Two gears in a robot's elbow run in a grease room that is open at the rear. This part closes it round a turning sleeve.

Datum: the housing's rear face, origin on the sleeve's axis, x toward the second gear's axis at x = 115.5.

- Housing rim: outside radius 76 about the origin and 65 about the second axis; inside radius 67 and 56.5. Liquid gasket seals the joint.
- M4 threads at (−60.6, ±37.9), (6.2, ±71.2), (75, ±64.7), (141.1, ±54.8) and (176, 0).
- Dowels, 4 mm, at (−71.5, 0) and (166.8, 32.1).
- Sleeve: 55 mm across, ending 8 mm outside the face. It runs in a 55 × 63 × 5 lip seal that this part holds on centre.
- The gears start 5 mm inside the face, the second gear's screw heads 2 mm.
- Grease must go in and out with the room closed.
- 1,000 a year, in spatter and dust.

The load is only grease and a seal, so I use 5052 aluminium plate. Its outline is laser cut to the housing's two radii, and the seats are then milled.

The 8 mm thickness comes from the seal: 5 mm for its seat and 3 mm for the lip that backs it. It also ends flush with the sleeve. The seal goes in from the inner face, behind a 57 mm opening that clears the sleeve by 1 mm all round.

Screws in clearance holes would not centre the seal. Two reamed holes on the 4 mm dowels do, and nine M4 screws close the rim all round.

Two M10 × 1 threads at (62, ±48) lie beside the mesh, one on each side. One takes grease in while the other lets it out.

CAD program (CadQuery, mm):

```python
"""Gear cover. z = 0 is its outer face; the housing's rear face, the datum, is at z = 8. x and y are the datum's."""

import math
import cadquery as cq

METRIC = {4: (0.7, 4.5, 7, 3)}
DOWEL_FREE = 0.03
SLIM_SEAL = (55, 63, 5)
PLUG_THREAD = (10, 1)
MODULE4 = 1.5
PINION4 = 70
WHEEL4 = 84
MOTOR4_Y = MODULE4 * (PINION4 + WHEEL4) / 2
LOBE_R0 = 76
LOBE_R1 = 65


def on_lobe(share, angle):
    """A place in the middle of the gear room's rim, share of the way from the sleeve's axis to the second gear's."""
    radius = LOBE_R0 + (LOBE_R1 - LOBE_R0) * share - 4.5
    return (MOTOR4_Y * share + radius * math.cos(math.radians(angle)), radius * math.sin(math.radians(angle)))


GEAR_COVER_T = 8
GEAR_COVER_BOLTS = [on_lobe(share, side * angle) for share, angle in ((0, 148), (0, 85), (0.6, 85), (1, 65)) for side in (-1, 1)] + [on_lobe(1, 0)]
GEAR_COVER_DOWEL_D = 4
GEAR_COVER_DOWELS = [on_lobe(*place) for place in ((0, 180), (1, 32))]  # they centre the cover's seal on the wheel
FILLERS4 = [(62, y) for y in (-48, 48)]  # grease in and out, beside the mesh

# where the straight sides touch the two round ends
c = (LOBE_R0 - LOBE_R1) / MOTOR4_Y
s = math.sqrt(1 - c**2)

cover = (
    cq.Workplane("XY")
    .moveTo(LOBE_R0 * c, -LOBE_R0 * s)
    .lineTo(MOTOR4_Y + LOBE_R1 * c, -LOBE_R1 * s)
    .threePointArc((MOTOR4_Y + LOBE_R1, 0), (MOTOR4_Y + LOBE_R1 * c, LOBE_R1 * s))
    .lineTo(LOBE_R0 * c, LOBE_R0 * s)
    .threePointArc((-LOBE_R0, 0), (LOBE_R0 * c, -LOBE_R0 * s))
    .close()
    .extrude(GEAR_COVER_T)
)

# seal seat and its lead-in chamfer
cover = (
    cover.faces(">Z").workplane(origin=(0, 0, 0))
    .cboreHole(SLIM_SEAL[0] + 2, SLIM_SEAL[1], SLIM_SEAL[2])
    .faces(">Z").edges(cq.selectors.RadiusNthSelector(0))
    .chamfer(0.5)
)

# screws, dowels and grease ports
cover = (
    cover.faces(">Z").workplane(origin=(0, 0, 0))
    .pushPoints(GEAR_COVER_BOLTS)
    .hole(METRIC[4][1])
    .faces(">Z").workplane(origin=(0, 0, 0))
    .pushPoints(GEAR_COVER_DOWELS)
    .hole(GEAR_COVER_DOWEL_D + DOWEL_FREE, GEAR_COVER_DOWEL_D + 1)
    .faces(">Z").workplane(origin=(0, 0, 0))
    .pushPoints(FILLERS4)
    .hole(PLUG_THREAD[0])
)

result = cover
```
